- Job: the lowest, outermost edge of a robot's front bumper. It meets furniture first and guides the bumper.
- Datum: body axis, nose toward -y, heights over the floor.
- Bumper above: wall radius 166; a ledge of radius 165.3 from 24.7 to 26.5; eight bosses for 2.2 mm screws ending at 22.7, on radius 160.8, at 9, 27, 47 and 76 degrees forward of each side.
- It slides between the chassis, face at 21.5, and a bottom cover, rim at 18.8. The chassis is notched round the eight screws, with room for the motion.
- Chassis pegs, 4 mm diameter, at (0, -150.5) and (±153, -7), reach down to 19.1.
- Motion: 4 mm straight back, and, once 2 mm back, 0.75 degrees each way about the nose peg. The pegs are the only stops.
- The fixed rear wall starts at y 1.5.
- Hits: 3.9 kg at 0.3 m/s, all day. Stay within radius 170.
- 50,000 a year.

The strip has to be a bumper edge and a slide at once, so its section is an L. An upright wall, 2 mm thick at radius 167.5, stands 1.5 mm proud of the bumper and takes the hit. A flange 2.3 mm thick runs inward between chassis and cover with 0.2 mm of play on each face.

The pegs' openings set the motion. Each is 8 mm long: the 4 mm peg plus 4 mm of travel. The nose slot is 4.4 mm wide and so acts as the pivot. The end windows are 8.2 mm wide, because 0.75 degrees at 143.5 mm is 1.9 mm each way. Extra flange surrounds all three.

Screw heads sink into the flange so that they clear the cover. The strip ends at y -3, which leaves 4.5 mm to the rear wall. ABS takes the knocks, and the open section moulds between two plates without slides.

The model, in FreeCAD:

```python
"""Lip strip. Heights count from the body's datum, 2.5 over the floor."""

import math
import FreeCAD as App
import Part
from FreeCAD import Vector


def polar(r, angle, about=(0, 0)):
    return about[0] + r * math.cos(math.radians(angle)), about[1] + r * math.sin(math.radians(angle))


def both(*spots):
    """Each spot and its mirror image across the robot's middle."""
    return [(side * x, y) for x, y in spots for side in SIDES]


WALL = 2.0
DRAFT = 0.6
PLAY = 0.2
SMALL = dict(d=2.2, head=4.2, high=1.8, pilot=1.7, clear=2.5, boss=5.0)  # thread-forming screw ST2.2
SIDES = (1, -1)  # left, right
LIP_R = 167.5
LIP_Z0 = 16.5
LIP_Z1 = 24.0
CHASSIS_R = 157.0
BUMP = 4.0
BUMPER_END = -3.0
RIM_SCREW_R = 160.8
STRIP_SCREWS = both(*[polar(RIM_SCREW_R, a) for a in (-76, -47, -27, -9)])
STRIP_SEAT, STRIP_TOP, FLANGE_Z = 18.4, 20.2, 18.8
NOSE_PEG, END_PEGS, GUIDE_D = (0, -150.5), both((153, -7)), 4.0  # pegs that guide and stop the bumper
YAW = 0.75  # a knock on a flank swings the bumper about the nose peg, which drives that side back on to its switch
sway = lambda y: (y - NOSE_PEG[1]) * math.tan(math.radians(YAW))


def outline(*corners):
    """A polygon in the XZ plane; a third number rounds that corner."""
    points = [Vector(c[0], 0, c[1]) for c in corners]
    ends, arcs = [], []
    for i, corner in enumerate(corners):
        p = points[i]
        if len(corner) < 3:
            ends.append((p, p))
            arcs.append(None)
            continue
        r = corner[2]
        a = (points[i - 1] - p).normalize()
        b = (points[(i + 1) % len(points)] - p).normalize()
        half = a.getAngle(b) / 2
        reach = r / math.tan(half)
        middle = p + (a + b).normalize() * (r / math.sin(half) - r)
        ends.append((p + a * reach, p + b * reach))
        arcs.append(Part.Arc(ends[-1][0], middle, ends[-1][1]).toShape())
    edges = []
    for i, arc in enumerate(arcs):
        if arc:
            edges.append(arc)
        edges.append(Part.LineSegment(ends[i][1], ends[(i + 1) % len(ends)][0]).toShape())
    return Part.Face(Part.Wire(edges))


def rounded_box(x0, x1, y0, y1, z0, z1, r):
    box = Part.makeBox(x1 - x0, y1 - y0, z1 - z0, Vector(x0, y0, z0))
    uprights = [e for e in box.Edges if e.BoundBox.ZLength > (z1 - z0) / 2]
    return box.makeFillet(r, uprights)


def cups(body, screw, spots, face, seat, floor=1.8):
    """Sunk seats for screw heads: from the outer face up to the seat, with a floor and a clearance hole."""
    lean = math.tan(math.radians(DRAFT))
    mouth = screw["head"] + 0.7 + 2 * (seat - face) * lean
    top = seat + floor
    bosses, cutters = [], []
    for x, y in spots:
        r, high = (mouth + 3.2) / 2, top - (face + 1.0)
        bosses.append(Part.makeCone(r, r - high * lean, high, Vector(x, y, face + 1.0)))
        r, high = mouth / 2, seat - (face - 0.01)
        cutters.append(Part.makeCone(r, r - high * lean, high, Vector(x, y, face - 0.01)))
        cutters.append(Part.makeCylinder(screw["clear"] / 2, top + 1 - face, Vector(x, y, face)))
    body = body.multiFuse(bosses).removeSplitter()
    for cutter in cutters:
        body = body.cut(cutter)
    return body


FAR = 200


def peg_windows(z0, z1, by=0.0):
    """Where the pegs go in the lip strip: a slot at the nose, and at each end a window that lets it sway."""
    r = GUIDE_D / 2 + by
    return [rounded_box(x - r - PLAY - sway(y), x + r + PLAY + sway(y), y - BUMP - r, y + r, z0, z1, r)
            for x, y in (NOSE_PEG, *END_PEGS)]


inner = CHASSIS_R - 2
profile = outline((inner, LIP_Z0), (LIP_R, LIP_Z0, 1), (LIP_R - 0.08, LIP_Z1), (LIP_R - WALL, LIP_Z1), (LIP_R - WALL - 0.1, FLANGE_Z, 0.5), (inner, FLANGE_Z))
strip = profile.revolve(Vector(0, 0, 0), Vector(0, 0, 1), 360)
strip = strip.multiFuse(peg_windows(LIP_Z0, FLANGE_Z, 2.5)).removeSplitter()
strip = strip.cut(Part.makeBox(2 * FAR, FAR - BUMPER_END, 100, Vector(-FAR, BUMPER_END, 0)))
for window in peg_windows(10, 30):
    strip = strip.cut(window)
strip = cups(strip, SMALL, STRIP_SCREWS, LIP_Z0, STRIP_SEAT, STRIP_TOP - STRIP_SEAT)

result = strip.removeSplitter()
Part.show(result)
```
